If a linear axis runs away, its carriage must be caught within 20 mm: the moving masses bring 48 J, and the motor still pushes with 2,000 N. The buffer sits round the ball screw on a sleeve 27 mm in diameter that stands 50 mm out from the end block and serves as the last metal stop. Measured from the screw's axis, a thin steel cover strip lies 18 mm above and must not be touched, the beam's walls leave 35 mm to each side, narrowing to 26.5 near the strip, and a rail lies 35.5 mm below. The carriage's strip ramp, with its screw heads, reaches 13 mm over the buffer from the face that strikes it, and lies only 16 mm above the axis. One goes at each end, so 300 are needed a year.

The ring has to absorb 48 + 2,000 × 0.020 = 88 J. I choose polyurethane of 95 Shore A, cast in a mould round a 26 mm core. Drilled from bar, the thin walls over and under the bore, 1.5 and 2 mm, would give way and tear.

It is 70 mm long, 20 more than the sleeve, so the metal stop comes in exactly at the end of the buffer's stroke. At an estimated 450 N/mm it takes 450 × 20² / 2 = 90 J. That is a thin margin, and the stiffness needs a test.

The section is 50 wide and only 29.5 high, because the strip is near and the sides are free. Its top, 14.5 mm above the axis, leaves 3.5 mm under the strip, but would leave only 1.5 under the ramp. Pressed to 50 mm, the ring's 820 mm² grows by 328 mm². The bore widens too, so height and width both grow by √1.4, or 18%: the top rises 2.7 mm and each side moves out 4.6. That clears the strip by 0.8 mm, and by less at mid-length if friction holds the ends, so the stiffness test must watch this gap as well.

At full height, the ring would run about 1.2 mm into the ramp. So its top comes down from 14.5 to 12.5 mm above the axis over 20 mm at the free end. Being slimmer, this end gives a little more than the rest: it is pressed to just under 14 mm long, where the ramp covers 13, and rises to 15.0, which clears the ramp by 1 mm. The test must watch this gap too. As the bore reaches up to 13 mm, this opens the ring there, so the mould forms a slot 14 mm wide, with edges 1.5 mm thick; a bare flat would leave knife edges that tear. The slot runs on 3 mm into the full wall, and ends there in rounded corners, so that it does not tear further.

Alone, this would soften the ring to about 437 N/mm, or 87 J. So the underside lies 15 mm below the axis, 0.5 more than the top lies above it, which brings back the 450. The test must show no less than 440, which is just the 88 J, or the ring needs a harder grade. The test must also show that the open end does not spread. The ring goes on with its slot up, toward the strip.

The 26 mm bore is stretched over the 27 mm sleeve, and so holds without glue.

The model, in CadQuery:

```python
"""Buffer ring. Polyurethane of 95 Shore A, drawn unstretched; oval, so that it bulges clear of the strip. At about 450 N/mm it takes 90 J
before the metal stop: the rated load brings 48 J at 0.6 m/s, and a motor that still gives full thrust another 40."""

import cadquery as cq

STROKE = 950
OVERRUN, BUFFER_STROKE = 5, 20  # past each end of the stroke up to the buffer, and on from there to the metal stop
LENGTH = STROKE + 440
BLOCK_T, PLATE_T = 50, 20
PROFILE_L = LENGTH - BLOCK_T - PLATE_T
TRAVEL = STROKE + 2 * OVERRUN
CRASH_TRAVEL = TRAVEL + 2 * BUFFER_STROKE
END_ROOM = (PROFILE_L - CRASH_TRAVEL) / 2
RING_W, RING_H, RING_R, RING_BORE = 50, 29.5, 12, 26
RING_TOP = 14.5  # above the screw's axis; the underside lies deeper, to make good the stiffness that the slot takes
LOW_TOP, LOW_L = 12.5, 20  # of the free end, which goes under the carriage's strip ramp
SLOT_W, SLOT_L, SLOT_R = 14, 23, 3  # where the low end opens into the bore; its round corners lie in the full wall
STOP_X = 110  # the faces that meet the buffers
SLEEVE_L = END_ROOM - STOP_X
RING_L = SLEEVE_L + BUFFER_STROKE

ring = (
    cq.Workplane("XY")
    .box(RING_W, RING_H, RING_L, centered=(True, True, False))
    .edges("|Z")
    .fillet(RING_R)
    .translate((0, RING_TOP - RING_H / 2, 0))
)
bore = cq.Workplane("XY").circle(RING_BORE / 2).extrude(RING_L)
low_end = (
    cq.Workplane("XY")
    .box(2 * RING_W, RING_H, 2 * LOW_L, centered=(True, False, True))
    .translate((0, LOW_TOP, RING_L))
)
# upward from the axis
slot = (
    cq.Workplane("XY")
    .box(SLOT_W, RING_H, 2 * SLOT_L, centered=(True, False, True))
    .edges("|Y")
    .fillet(SLOT_R)
    .translate((0, 0, RING_L))
)

result = ring.cut(bore).cut(low_end).cut(slot)
```
